A small line scanner hangs between the rover's two masts and looks down at the ground ahead. Please design the bracket that holds it on either side.

Datum: the middle plane between the masts, and the front faces of two pads welded to them. Each pad is centred 120 mm from the middle, is 44 mm wide and 76 mm high, and has four M5 threads, 24 mm apart across and 44 mm up. The scanner is 108 mm across and weighs 1.2 kg. Its two side faces lie 56 mm from the middle, each with one M6 thread. These threads form its tilt axis, 22 mm ahead of the pads and level with their centres.

The tilt is set by hand, to about 32°, and must then stay put. Reckon with jolts of 10 g, outdoors. We need two a year.

The pad faces forward and the scanner's side faces outward, so the bracket is an L. A length of aluminium angle already has that shape, and needs only sawing to 70 mm, trimming of its long leg and drilling in a jig.

The long leg is 89 mm. It starts at the scanner's face, 56 mm from the middle, and runs across the pad, with four 5.5 mm holes centred 64 mm from the heel. The short leg is 50 mm and points forward past the scanner's side. A single 6.6 mm hole in it, 22 mm from the pad's face, takes the M6 screw. That screw is both hinge and clamp: loosen it, tilt the scanner, tighten it again.

At 10 g the scanner pulls with 118 N, 59 N on each ear. The nearer screws are 52 mm from the heel, so the 4 mm leg sees 3.1 N m there. The two holes leave 59 mm of its width, which gives about 20 MPa. The part is symmetric top to bottom, so one drawing serves both masts.

The part in build123d (millimetres):

```python
"""Scanner ear.

The origin is the heel at half height: on the pad's face, 56 mm from the middle plane between the masts. X runs outward across the pad, Y forward."""

from build123d import *

CLEAR = {3: 3.4, 4: 4.5, 5: 5.5, 6: 6.6, 8: 9, 10: 11, 12: 13}
MAST = 50
MAST_X = 120
MAST_Y = -245
MAST_PAD = (44, 76, 10)
LINE_SCANNER_AT = (0, -302, 890)
EAR_ANGLE, EAR_BOLTS = (89, 50, 4, 70), (24, 44)
TO_X = {1: Rot(0, 90, 0), -1: Rot(0, -90, 0)}
TO_Y = {1: Rot(-90, 0, 0), -1: Rot(90, 0, 0)}


def outline(points, radius=0):
    with BuildSketch() as sketch:
        with BuildLine():
            Polyline(points, close=True)
        make_face()
        if radius:
            fillet(sketch.vertices(), radius)
    face = sketch.face()
    return face if face.normal_at().Z > 0 else -face


def grid_of(pitch, z=0, turned=Location()):
    return [Pos(u * pitch[0] / 2, v * pitch[1] / 2, z) * turned for u in (-1, 1) for v in (-1, 1)]


def angle_section(wide, high, wall):
    return outline([(0, 0), (wide, 0), (wide, wall), (wall, wall), (wall, high), (0, high)])


EAR_ROOT = MAST_X + MAST / 2 - EAR_ANGLE[0]
PAD_FACE = MAST / 2 + MAST_PAD[2]
EAR_REACH = MAST_Y - PAD_FACE - LINE_SCANNER_AT[1]

with BuildPart() as ear:
    extrude(angle_section(*EAR_ANGLE[:3]), EAR_ANGLE[3] / 2, both=True)
    with Locations(*[Pos(MAST_X - EAR_ROOT, 0, 0) * TO_Y[1] * bolt for bolt in grid_of(EAR_BOLTS)]):
        Hole(CLEAR[5] / 2)
    with Locations(Pos(0, EAR_REACH, 0) * TO_X[1]):
        Hole(CLEAR[6] / 2)

result = ear.part
```
